A thermal camera rides in a weatherproof case on the starboard end of a tilting shaft. Datum: the tilt axis where it crosses the case's long axis.

- Inboard, 44 mm from the datum, is a 60 mm hub with a spigot 32 mm wide and 4 mm long. Three screws come through it on a 23 mm radius, one straight ahead. The cable enters at its centre.
- Camera: 0.32 kg, 50 wide, 56 high, centred on the long axis. Its lens ends 81 mm ahead, its back 18 behind. M3 threads underneath lie 50 and 10 mm ahead.
- A front plate is held by four screws, 36 mm to each side and 23 mm above and below.
- A sunshield of 54 mm inner radius passes over the case, and lies flat 44 mm outboard. Its side screws are 38 mm ahead and 60 mm behind, 3 mm low.
- Rain, sun, IP54; 20 a year.

So many bosses on a hollow case, at 20 a year, speak for sintered PA12: no mould, and every boss grows with the wall. It is sanded and painted against the sun.

The section is a 100 mm circle cut to 88 mm wide, which meets both the hub and the shield's flat side. The case runs from 84 mm ahead, just past the lens, to 98 mm behind. Its side walls are 3.5 mm thick. The camera goes in at the front, where a gasket seals the case.

Inboard, a 12 mm thick pad gives the three hub screws depth, and its 32.4 mm bore takes spigot and cable. The camera stands on two posts and is screwed from below through sunk holes. These holes lead into the case, and spray would creep past a bare head and through the 0.2 mm gap round its screw: for IP54 both screw heads are bedded in sealant, as the hub's joint is. Four full-length ribs take the front plate's screws. Two small studs on top hold the sunshield off the case, so that air passes between.

CAD program (FreeCAD, mm):

```python
"""Starboard pod."""

import math
import FreeCAD as App
import Part
from FreeCAD import Vector

CLEAR = {3: 3.4, 4: 4.5, 5: 5.5, 6: 6.6, 8: 9.0}
PILOT = {2.9: 2.2, 3.5: 2.7, 4.2: 3.2}  # for tapping screws in plastics
UP = Vector(0, 0, 1)
DOWN = Vector(0, 0, -1)
AFT = Vector(0, 1, 0)
FORE = Vector(0, -1, 0)
BARREL_HALF = 70
POD_X = 124
POD_D = 100
POD_W = 88
POD_Y = (-84, 98)
POD_WALL = 3.5
POD_SCREWS, POD_HUB_D, POD_HUB_SCREW_R, POD_SPIGOT = [(x, z) for x in (-36, 36) for z in (-23, 23)], 60, 23, 32
CAMERA_BLOCK, CAMERA_SCREWS_Y = (50, 96, 56), (-50, -10)
SHIELD_R = 54
SHIELD_SCREWS_Y = (-38, 60)
SHIELD_SCREW_Z = -3


def sin(angle):
    return math.sin(math.radians(angle))


def cos(angle):
    return math.cos(math.radians(angle))


def polar(radius, angle):
    return radius * cos(angle), radius * sin(angle)


def around(radius, count, z=0, start=0):
    return [Vector(*polar(radius, start + 360 * k / count), z) for k in range(count)]


def bore(diameter, depth, at, way):
    """A hole's tool, sunk from its mouth; way points out of the hole."""
    return Part.makeCylinder(diameter / 2, depth, at, way * -1)


POD_INNER = POD_X - POD_W / 2
POD_HUB_T = POD_INNER - BARREL_HALF - 0.5


def pod_outline(inset, y):
    r = POD_D / 2 - inset
    x = POD_W / 2 - inset
    z = math.sqrt(r**2 - x**2)
    a, b, c, d = Vector(x, y, -z), Vector(x, y, z), Vector(-x, y, z), Vector(-x, y, -z)
    return Part.Wire([
        Part.LineSegment(a, b).toShape(),
        Part.Arc(b, Vector(0, y, r), c).toShape(),
        Part.LineSegment(c, d).toShape(),
        Part.Arc(d, Vector(0, y, -r), a).toShape(),
    ])


def pod_hub_place(side):
    """On the hub's inboard face, seen from the case's own middle; its z axis points outboard."""
    turn = App.Rotation(AFT, Vector(0, 0, side), Vector(side, 0, 0), "ZXY")
    return App.Placement(Vector(-side * (POD_X - BARREL_HALF - 0.5), 0, 0), turn)


def pod(side):
    front, back = POD_Y
    outboard, inboard = Vector(side, 0, 0), Vector(-side, 0, 0)

    case = Part.Face(pod_outline(0, front)).extrude(AFT * (back - front - 8))
    case = case.fuse(Part.makeLoft([pod_outline(0, back - 8), pod_outline(8, back)], True, True))
    depth = back - front - 10
    cavity = Part.Face(pod_outline(POD_WALL, front)).extrude(AFT * depth)
    cavity = cavity.cut([Part.makeCylinder(5, depth, Vector(x, front, z), AFT) for x, z in POD_SCREWS])
    case = case.cut(cavity)

    bosses, bores = [], []
    hub = Vector(-side * POD_W / 2, 0, 0)
    bosses.append(Part.makeCylinder(POD_HUB_D / 2 - 1, 12, hub, outboard))
    bores.append(bore(POD_SPIGOT + 0.4, 12, hub, inboard))
    for at in around(POD_HUB_SCREW_R, 3, POD_HUB_T, 60):
        bores.append(bore(PILOT[3.5], 10, pod_hub_place(side).multVec(at), inboard))
    for x, z in POD_SCREWS:
        bores.append(bore(PILOT[2.9], 11, Vector(x, front, z), FORE))
    for y in CAMERA_SCREWS_Y:
        at = Vector(0, y, -CAMERA_BLOCK[2] / 2)
        bosses.append(Part.makeCylinder(7, (POD_D - CAMERA_BLOCK[2]) / 2 - 2, at, DOWN))
        bores.append(bore(CLEAR[3], 6, at, UP))
        bores.append(bore(6.5, POD_D / 2, at + DOWN * 6, UP))  # for the screw's head, which is bedded in sealant
    for y in SHIELD_SCREWS_Y:
        at = Vector(side * POD_W / 2, y, SHIELD_SCREW_Z)
        bosses.append(Part.makeCylinder(4, 10.5, at, inboard))
        bores.append(bore(PILOT[2.9], 9, at, outboard))
    for y in SHIELD_SCREWS_Y:  # the shield rests on these
        bosses.append(Part.makeCylinder(3, SHIELD_R - POD_D / 2 + 0.9, Vector(0, y, POD_D / 2 - 1), UP))
    return case.multiFuse(bosses).removeSplitter().cut(bores).removeSplitter()


def make_starboard_pod():
    return pod(-1)


result = make_starboard_pod()
Part.show(result)
```
